An upright lifting screw stands in two 15 x 35 x 11 mm angular contact bearings, stacked, and their seat has to be held in a 12 mm aluminium plate. With the plate's top as datum, the bearings occupy -14 to +8 mm, the plate has a 48 mm bore and four M6 threads on a 62 mm circle, a flat cap with a 29 mm hole closes the top, and below, a 20 mm sleeve turns with the screw and a 45 mm sprocket hub begins at -20 mm. The screw pushes down, or up against the cap, with 5.8 kN in a stall, and the annual need is 200.

5.8 kN should reach the aluminium over a wide face, not through screws. A flange of 75 mm diameter and 8 mm thickness therefore lies on top of the plate, and downward load simply presses it there. Upward load goes through the cap and its four M6 screws, which pass through 6.6 mm holes in the flange.

The body below fills the 48 mm bore and centres the housing. Its 35 mm seat is 22 mm deep, exactly the two bearings, so the cap closes on them at the flange's face.

A 4 mm lip at the bottom carries the outer ring. Shear round it is 5,800/(π x 35 x 4) = 13 MPa. Its 29 mm opening lets the sleeve turn freely, and it ends at -18 mm, 2 mm above the sprocket hub.

All of it is round, so it is turned from a C45 billet and blackened; the bolt holes are drilled in a jig.

CAD program (build123d, mm):

```python
"""Thrust housing. The underside of its flange is at z = 0."""

from math import cos, radians, sin
from build123d import *

FRAME_T = 4
CASTER_H = 100
BRIDGE_Z = CASTER_H + FRAME_T
BOTTOM_PLATE = (436, 180, 12)
BOTTOM_Z = BRIDGE_Z + BOTTOM_PLATE[2]
THRUST_BEARING = (15, 35, 11)
THRUST_D = 48
THRUST_FLANGE = (75, 8)
THRUST_CIRCLE = 62
SHOULDER_Z = BOTTOM_Z + THRUST_FLANGE[1]
CLEAR = {3: 3.4, 4: 4.5, 5: 5.5, 6: 6.6, 8: 9, 10: 11}  # ISO 273 medium


def polar(r, angle, x=0, y=0):
    return (x + r * cos(radians(angle)), y + r * sin(radians(angle)))


def bolt_circle(d, at=(0, 0)):
    return [polar(d / 2, a, *at) for a in (45, 135, 225, 315)]


def figure(points, plane=Plane.XY):
    """A closed outline. A third number rounds that corner; a negative one chamfers it."""
    with BuildSketch(plane) as sketch:
        with BuildLine():
            Polyline([p[:2] for p in points], close=True)
        make_face()
        for x, y, size in (p for p in points if len(p) > 2):
            corner = sketch.vertices().sort_by_distance((x, y, 0))[0]
            fillet(corner, size) if size > 0 else chamfer(corner, -size)
    return sketch.sketch


def half_section(points):
    """Radius and height, to be revolved about Z."""
    return figure(points, Plane.XZ)


def holes(points, d, depth=None):
    with Locations(*points):
        Hole(d / 2, depth)


THRUST_Z = SHOULDER_Z - 2 * THRUST_BEARING[2]

seat, body, top, floor = THRUST_BEARING[1] / 2, THRUST_D / 2 - 0.015, THRUST_FLANGE[1], THRUST_Z - BOTTOM_Z
with BuildPart() as part:
    revolve(half_section([(seat, top, -0.5), (THRUST_FLANGE[0] / 2, top, -0.5), (THRUST_FLANGE[0] / 2, 0, -0.5), (body, 0), (body, floor - 4, -1), (14.5, floor - 4), (14.5, floor), (seat, floor)]), Axis.Z)
    holes(bolt_circle(THRUST_CIRCLE), CLEAR[6])

result = part.part
```
